- Closes the top or bottom edge of a framed solar panel, 1303 mm wide over its outer faces. A million a year.
- Datum: the frame's outer face and front face.
- Laminate: 4.53 mm thick, edge 3 mm in, front face 2.7 mm back. It needs at least 8 mm of cover and 0.5 mm of silicone on each face.
- Long rails: meet at 45°, 35 mm deep, with a front lip 11 mm wide.
- Corner keys: legs 22.17 mm high, 10.08 mm over their ribs, lying from 1.4 mm in and from 9.8 mm back, and ending 45.4 mm from the tip. The third rib's locking face is 30.4 mm from the tip; ribs are 1.1 mm high.
- Load: 1.4 kN spread evenly from the front, or 1.0 kN from behind, peaking at mid-length. Both bend it with about 220 N·m between its ends.
- Outdoors, rain and frost, -40 to +85 °C.

A constant section 1303 mm long, a million times a year, calls for extrusion; I use 6061-T6, anodised against weather. The groove is 5.53 mm wide, for the laminate and its two silicone layers, and the 11 mm lip covers 8 mm of glass. A shallow groove in the lip takes spare sealant.

Bending sets the body. A closed chamber with 1.4 mm side walls and a 2.8 mm floor puts metal at the rear, opposite the lip. Its section modulus is about 1,210 mm³, so 220 N·m gives 180 MPa against a yield of 240 MPa. That is close enough to need a load test.

The chamber is 10 mm wide, 0.08 mm tighter than the key's ribs. After the key is in, the inner wall is punched 1.1 mm deep behind the third rib, which stops the rail pulling off. Two 6 mm drains sit 65 mm from the tips, clear of the keys, so that water leaves before it freezes.

CAD program (CadQuery, mm):

```python
"""Short rail."""

import cadquery as cq

WIDTH = 1303
DEPTH = 35
LIP_W, EDGE_R = 11, 0.5
RAIL_WALL, LIP_T, SHELF_T, FLANGE_T, CHAMBER_W = 1.4, 2.2, 1.8, 2.8, 10
OVERFLOW_AT, OVERFLOW_W, OVERFLOW_DEEP = 8, 3, 0.5  # groove for spare sealant
DRAIN_D, DRAIN_FROM_END, DRAIN_IN = 6, 65, RAIL_WALL + CHAMBER_W / 2
KEY_LEG = 44
KEY_PLAY = 0.5
RIB_PITCH = 5
RIB_H = 1.1
RIB_LAND = 0.8
STAKE_AT, STAKE_W, STAKE_DEEP = RAIL_WALL + KEY_LEG - 3 * RIB_PITCH, 8, RIB_H  # down to the third rib's root
GLASS_T, FILM_T, BACK_T = 3.2, 0.5, 0.33
SEAL_T = 0.5
GLASS_Z = LIP_T + SEAL_T
CELL_Z = GLASS_Z + GLASS_T + FILM_T
REAR_Z = CELL_Z + FILM_T + BACK_T
SHELF_Z = REAR_Z + SEAL_T
CHAMBER_Z = SHELF_Z + SHELF_T
KEY_H = DEPTH - FLANGE_T - CHAMBER_Z - KEY_PLAY

# Outline and chamber, as (inward from the outer face, rearward from the front).
inner, floor = RAIL_WALL + CHAMBER_W + RAIL_WALL, DEPTH - FLANGE_T
outline = [(0, 0), (LIP_W, 0), (LIP_W, LIP_T), (OVERFLOW_AT + OVERFLOW_W / 2, LIP_T),
           (OVERFLOW_AT, LIP_T - OVERFLOW_DEEP), (OVERFLOW_AT - OVERFLOW_W / 2, LIP_T), (RAIL_WALL, LIP_T),
           (RAIL_WALL, SHELF_Z), (inner, SHELF_Z), (inner, DEPTH), (0, DEPTH)]
part = (
    cq.Workplane("YZ")
    .polyline(outline).close()
    .moveTo(RAIL_WALL + CHAMBER_W / 2, (CHAMBER_Z + floor) / 2)
    .rect(CHAMBER_W, floor - CHAMBER_Z)
    .extrude(WIDTH / 2, both=True)
    .edges("|X").fillet(EDGE_R)
)

# mitres; their tips are filed blunt after framing
mitre = (
    cq.Workplane("XY")
    .polyline([(WIDTH / 2 + DEPTH, -DEPTH), (WIDTH / 2 + DEPTH, DEPTH), (WIDTH / 2 - DEPTH, DEPTH)]).close()
    .extrude(DEPTH)
)
part = part.cut(mitre).cut(mitre.mirror("YZ"))

# the inner wall is punched into each key, which locks the corner and bonds it for earthing
stake = (
    cq.Workplane("XY", origin=(WIDTH / 2 - STAKE_AT, RAIL_WALL + CHAMBER_W, CHAMBER_Z + KEY_H / 2))
    .polyline([(0, 0), (0, -STAKE_DEEP), (RIB_PITCH - RIB_LAND, 0)]).close()
    .extrude(STAKE_W / 2, both=True)
)
punch = stake.translate((0, RAIL_WALL, 0))
part = part.union(stake).union(stake.mirror("YZ"))
part = part.cut(punch).cut(punch.mirror("YZ"))

drains = (
    cq.Workplane("XY", origin=(0, DRAIN_IN, DEPTH))
    .rarray(WIDTH - 2 * DRAIN_FROM_END, 1, 2, 1)
    .circle(DRAIN_D / 2)
    .extrude(-FLANGE_T)
)
result = part.cut(drains)
```
